Job: close a toy quadcopter's body from below and house its battery. Origin at the craft's centre, front toward -y, heights from the floor, mm.
- Screw bosses above end at 29.9, at 25.5 and 41 out on both axes; 1.4 screws.
- Ring walls, 37.95 radius about (±43, ±43), and end walls 54.8 out on both axes bound the plate.
- Cell: up to 20.5 x 37 x 9, centre y = 2, top at 29.
- Plug pair, 8 x 6.2 x 3, lies across at y = 25.5, height 21.2, and lifts out. Its socket hangs from the board above.
- Door: meets the shell at 22; pin there, 1.5 x 10, along x at y = 33.6; knuckle 6.4 wide. M1.6 brass insert, 2.5 x 3, at y = -19.1.
- Infrared receiver (x = -17.6) and emitter (+17.6) look down in 4.4 sleeves.
- Side emitters end 51 out at height 32.9 and must not be pushed in.
- Insulating sheet, 18 x 33 x 0.2, lies on the plate between cell and board; 3 mm holes at y = ±11.5.
- Propellers: hand A at (-43, -43) and (43, 43), hand B at the other two; the shell marks which.
- 1 m drops; 100,000 yearly.

PP suits the drops, and one injection moulding can hold plate, battery bay and hinge lugs. It parts at the plate's underside, where the outline is widest; only the pin hole through both lugs needs a slide.

The plate is 0.9 mm thick and the bay's walls 1.05. The bay is 25.6 mm wide outside. Inside, ribs with lead-ins leave 20.8 x 37.5 mm for the cell, so the largest one still slides in. Behind it, ledges with sloping cheeks locate the plug pair, and a 6.6 x 3.4 mm window in the plate lets the hanging socket through as the shell goes on.

The insert is melted into a 2.1 mm hole in a boss of about 4.5 mm. Brass takes the wear of a screw that is undone at every charge.

A turret with a funnel mouth finds the receiver's sleeve and guards its legs. The emitter gets a plain hole. Ramped ribs stand 0.5 mm behind the side emitters and stop them if they are poked.

The model, in CadQuery:

```python
"""Lower shell."""

import math
import cadquery as cq

HALF_PITCH = 43  # rotor axes from the middle, both ways
ARM = HALF_PITCH * math.sqrt(2)
SEAM = 29  # underside of rings, spokes and cups
DRAFT = 0.6
RING_CENTRES = [(-HALF_PITCH, -HALF_PITCH), (HALF_PITCH, -HALF_PITCH), (HALF_PITCH, HALF_PITCH), (-HALF_PITCH, HALF_PITCH)]
INWARD = [45, 135, 225, 315]  # front left, front right, rear right, rear left, as seen from the front
QUARTERS = [0, 90, 180, 270]
INSERT_D = 2.5
INSERT_LENGTH = 3
INSERT_HOLE = 2.1  # the hot insert melts its knurl into this
CLEAR_D = 1.6
JUNCTION = 57.2
JUNCTION_WALL = 2.4
JUNCTION_WIDTH = 8
SENSOR_Z = 32.9
ARM_SCREW_AT = 41
CANOPY_SCREW_AT = 25.5
BELLY_EYE_AT = 17.6
PLATE, BAY_WALL = 0.9, 1.05
PLATE_TOP = SEAM + PLATE
PLATE_CUT_R = 38.2
BELLY_WIDTH = 25.6
BELLY_FRONT = -21.5
BELLY_CORNER = 6
BELLY_REAR, TAIL_R, TAIL_CORNER = 31.4, 38.35, 2.2  # the tail holds the plug pair and its leads, and the rear canopy screw is reached through it
DOOR_TOP = 22
DOOR_GAP = 0.05
DOOR_SCREW_AT = -19.1
DOOR_BOSS_D = 4.6
DOOR_BOSS_CORE = [(INSERT_D / 2, DOOR_TOP + INSERT_LENGTH + 2), (INSERT_D / 2 + 0.3, PLATE_TOP)]
HINGE_AT, KNUCKLE_R, KNUCKLE_WIDTH, LUG_WIDTH, HINGE_PLAY = BELLY_REAR + 2.2, 1.6, 6.4, 1.6, 0.2
PIN_D, PIN_LENGTH = 1.5, 10
CELL_SIZE, CELL_AT, CELL_PLAY, CELL_SIDE_PLAY = (20, 37, 9), 2, 0.25, 0.4  # 902035 pouch with its protection board, 20.5 x 37 at most
BAY_WINDOW, PEG_AT, PEG_D = (14, 16), 11.5, 3.08
PAIR_AT, PAIR_Z, PAIR_PLAY, CRADLE_PITCH = 25.5, 21.2, 0.2, 4.2  # the plug pair lies loose across the tail, proud of the rim, and comes out with the cell
PAIR_WINDOW_AT = (-4.6, 24.7)  # the socket is passed through here as the shell goes on
BACKING, BACKING_PLAY, LEAD_IN = 1.1, 0.5, 0.6  # ribs
TURRET_BOTTOM = 19  # guards the receiver's legs
MARK_D, MARK_HEIGHT, MARK_PITCH, MARK_AT = 1, 0.3, 2.4, 21.3  # one dot under the blades and beside the rings of hand A, two of hand B
BATTERY_PAIR = [(6.2, 3, 5), (5, 2, 3), (6.2, 3, 3), 2]  # BT2.0
SOCKET_WINDOW = (BATTERY_PAIR[0][0] + 2 * PAIR_PLAY, BATTERY_PAIR[0][1] + 2 * PAIR_PLAY)
LAMP_FLANGE_D = 3.8
LAMP_FLANGE = 1
TUBE_LENGTH = 5.2
SIDE_LAMP_AT = JUNCTION - TUBE_LENGTH - LAMP_FLANGE
SLEEVE_D = 4.4  # black sleeves, shut by the board, keep all light but the echo from the receiver


def level(z):
    return cq.Workplane("XY", origin=(0, 0, z))


def spin(body, angle):
    return body.rotate((0, 0, 0), (0, 0, 1), angle)


def core_of(outline):
    """A solid of revolution about z, from (radius, height) corners, filled to the axis."""
    points = [(0, outline[0][1]), *outline, (0, outline[-1][1])]
    return cq.Workplane("XZ").polyline(points).close().revolve(360, (0, 0, 0), (0, 1, 0))


def rib(outline, thick):
    """A rib from its (y, z) outline, thick across x at the first corner, which is its root, and drafted from there."""
    root = outline[0][1]
    tip = max((z for _, z in outline), key=lambda z: abs(z - root))
    lean = abs(tip - root) * math.tan(math.radians(DRAFT))
    wedge = (
        cq.Workplane("XZ")
        .polyline([(-thick / 2, root), (thick / 2, root), (thick / 2 - lean, tip), (lean - thick / 2, tip)])
        .close()
        .extrude(ARM, both=True)
    )
    return cq.Workplane("YZ").polyline(outline).close().extrude(thick, both=True).intersect(wedge)


def marks(count, height):
    """Raised dots in a row along x, which point down from z = 0."""
    dot = core_of([(MARK_D / 2, 0), (MARK_D / 2 - 0.1, -height)])
    row = cq.Workplane("XY")
    for i in range(count):
        row = row.add(dot.translate(((i - (count - 1) / 2) * MARK_PITCH, 0, 0)))
    return row


def cross(half_length, width, cut_r, z, height):
    """The body between the rings, with an arm into each junction."""
    outline = (
        cq.Sketch()
        .rect(2 * HALF_PITCH, 2 * HALF_PITCH)
        .rect(2 * half_length, width)
        .rect(width, 2 * half_length)
        .clean()
    )
    rings = level(z).pushPoints(RING_CENTRES).circle(cut_r).extrude(height)
    return level(z).placeSketch(outline).extrude(height, taper=DRAFT).cut(rings)


RECEIVER_AT, EMITTER_AT = (-BELLY_EYE_AT, 0), (BELLY_EYE_AT, 0)


def belly_outline(inset=0):
    """Round in front; its tail runs in between the rear rings."""
    return (
        cq.Sketch()
        .push([(0, (BELLY_FRONT + BELLY_REAR) / 2)])
        .rect(BELLY_WIDTH - 2 * inset, BELLY_REAR - BELLY_FRONT - 2 * inset)
        .reset()
        .push(RING_CENTRES[2:])
        .circle(TAIL_R + inset, mode="s")
        .reset()
        .vertices("not >Y")
        .fillet(BELLY_CORNER - inset)
        .reset()
        .vertices(">Y")
        .fillet(TAIL_CORNER - inset)
        .reset()
    )


def belly(z, inset, lean):
    """From z up to the seam, where it is inset by lean more."""
    top = belly_outline(inset + lean).moved(cq.Location(cq.Vector(0, 0, SEAM - z)))
    return level(z).placeSketch(belly_outline(inset), top).loft(ruled=True)


def hinge_lug(lean):
    """A rib down the back of the bay that ends in an eye."""
    wedge = (
        cq.Workplane("XZ")
        .polyline([(side * (LUG_WIDTH / 2 + more), z) for side, more, z in ((1, 0, DOOR_TOP - 2), (1, 1.2 * lean, SEAM), (-1, 1.2 * lean, SEAM), (-1, 0, DOOR_TOP - 2))])
        .close()
        .extrude(2 * HINGE_AT, both=True)
    )
    return (
        cq.Workplane("YZ")
        .moveTo(HINGE_AT - KNUCKLE_R, DOOR_TOP)
        .threePointArc((HINGE_AT, DOOR_TOP - KNUCKLE_R), (HINGE_AT + KNUCKLE_R, DOOR_TOP))
        .lineTo(HINGE_AT + KNUCKLE_R + lean, SEAM)
        .lineTo(BELLY_REAR - 0.4, SEAM)
        .lineTo(BELLY_REAR - 0.4, DOOR_TOP + 2 * DOOR_GAP)
        .close()
        .extrude(LUG_WIDTH, both=True)
        .intersect(wedge)
    )


def turret_bore():
    """A funnel that finds the receiver's sleeve as the shell goes on."""
    bore = SLEEVE_D / 2 + 0.15
    return core_of([(bore, TURRET_BOTTOM), (bore + 0.15, PLATE_TOP - LEAD_IN), (bore + 0.15 + LEAD_IN, PLATE_TOP)])


def cradle():
    """The cell's rear stop, and ledges with sloping cheeks on which the plug pair lies; its leads fold in between them."""
    (width, thick, _), stop, wall = BATTERY_PAIR[0], CELL_AT + CELL_SIZE[1] / 2 + CELL_PLAY, BELLY_REAR - BAY_WALL
    front, rear, ledge = PAIR_AT - width / 2 - PAIR_PLAY, PAIR_AT + width / 2 + PAIR_PLAY, PAIR_Z + thick / 2
    tip, rim = ledge - 1.6, DOOR_TOP + 2 * DOOR_GAP
    body = rib([(stop, SEAM), (stop + 0.07, ledge), (stop + 0.4, ledge - 0.8), (stop + BACKING - 0.1, ledge - 0.8), (stop + BACKING, SEAM)], CRADLE_PITCH + BACKING + 0.2)
    front_rib = rib([(stop + 0.4, SEAM), (stop + 0.45, tip), (front - 0.5, tip), (front, ledge), (front + 1, ledge), (front + 1.1, SEAM)], BACKING)
    rear_rib = rib([(rear - 1.1, SEAM), (rear - 1, ledge), (rear, ledge), (rear + LEAD_IN, tip), (wall - 0.35, tip), (wall - 0.3, rim), (wall + 0.4, rim), (wall + 0.4, SEAM)], BACKING)
    for x in (-CRADLE_PITCH / 2, CRADLE_PITCH / 2):
        body = body.union(front_rib.translate((x, 0, 0))).union(rear_rib.translate((x, 0, 0)))
    return body


def cell_guide(face, wall):
    """A rib from a wall of the bay to the cell's face at y, with a lead-in."""
    end = DOOR_TOP + LEAD_IN
    return rib([(face, SEAM), (face + 0.05, end + 2), (face + 1.1, end), (wall, end), (wall, SEAM)], BACKING)


rim = DOOR_TOP + DOOR_GAP
lean = (SEAM - rim) * math.tan(math.radians(DRAFT))
shell = cross(JUNCTION - JUNCTION_WALL - 0.2, JUNCTION_WIDTH, PLATE_CUT_R, SEAM, PLATE)

# battery bay
shell = shell.union(belly(rim, 0, -lean)).cut(belly(rim, BAY_WALL, lean))
side_guide = cell_guide(CELL_SIZE[0] / 2 + CELL_SIDE_PLAY, BELLY_WIDTH / 2 - 0.4)
for y in (-CELL_SIZE[0] / 2, CELL_SIZE[0] / 2):
    for angle in (90, 270):
        shell = shell.union(spin(side_guide, angle).translate((0, y, 0)))
front_guide = spin(cell_guide(CELL_SIZE[1] / 2 + CELL_PLAY - CELL_AT, -BELLY_FRONT - 0.4), 180)
for x in (-CELL_SIZE[0] / 4, CELL_SIZE[0] / 4):
    shell = shell.union(front_guide.translate((x, 0, 0)))
shell = shell.union(cradle())

bore, radius = INSERT_HOLE / 2, DOOR_BOSS_D / 2
door_screw = (0, DOOR_SCREW_AT, 0)
shell = (
    shell
    .union(core_of([(radius - 0.35, DOOR_TOP), (radius - 0.05, DOOR_TOP + LEAD_IN), (radius - 0.05 + lean, SEAM)]).translate(door_screw))
    .cut(core_of([(bore + 0.15, DOOR_TOP), (bore, DOOR_TOP + 0.3), (bore, DOOR_TOP + INSERT_LENGTH + 1)]).translate(door_screw))
    .cut(core_of(DOOR_BOSS_CORE).translate(door_screw))
)

lug_at = (KNUCKLE_WIDTH + 2 * HINGE_PLAY + LUG_WIDTH) / 2
for x in (-lug_at, lug_at):
    shell = shell.union(hinge_lug(lean).translate((x, 0, 0)))
pin = cq.Workplane("YZ").center(HINGE_AT, DOOR_TOP).circle(PIN_D / 2).extrude(PIN_LENGTH / 2 + 1, both=True)
shell = shell.cut(pin)

# the receiver's turret, and the dots that say which propeller belongs to each ring
turret = core_of([(SLEEVE_D / 2 + 0.9, TURRET_BOTTOM), (SLEEVE_D / 2 + 1.1, SEAM)])
shell = shell.union(turret.translate((*RECEIVER_AT, 0))).cut(turret_bore().translate((*RECEIVER_AT, 0)))
for k, angle in enumerate(INWARD):
    row = spin(marks(1 + k % 2, MARK_HEIGHT), 90).translate((-MARK_AT, 0, SEAM))
    shell = shell.union(spin(row, angle))

# on top: pegs for the sheet, and ramped ribs that stop the side emitters if they are poked
peg = core_of([(PEG_D / 2, PLATE_TOP), (PEG_D / 2, PLATE_TOP + 0.6), (PEG_D / 2 - 0.3, PLATE_TOP + 0.9)])
for y in (-PEG_AT, PEG_AT):
    shell = shell.union(peg.translate((0, y, 0)))
face, top = SIDE_LAMP_AT - BACKING_PLAY, SENSOR_Z - 0.7
lamp_stop = rib([(face, PLATE_TOP), (face - 0.02, top - 0.9), (face - LEAD_IN, top), (face - BACKING - 0.1, top), (face - BACKING - 0.15, PLATE_TOP)], LAMP_FLANGE_D)
for angle in QUARTERS:
    shell = shell.union(spin(lamp_stop, angle))

# openings in the plate
shell = (
    shell
    .cut(level(SEAM).rect(*BAY_WINDOW).extrude(PLATE).edges("|Z").fillet(2))
    .cut(level(SEAM).center(*PAIR_WINDOW_AT).rect(SOCKET_WINDOW[1], SOCKET_WINDOW[0]).extrude(PLATE).edges("|Z").fillet(2 * PAIR_PLAY))
    .cut(level(SEAM).center(*EMITTER_AT).circle(SLEEVE_D / 2 + 0.4).extrude(PLATE))
)
for radius in (CANOPY_SCREW_AT, ARM_SCREW_AT):
    shell = shell.cut(level(SEAM).polarArray(radius, 0, 360, 4).circle(CLEAR_D / 2).extrude(PLATE))

result = shell
```
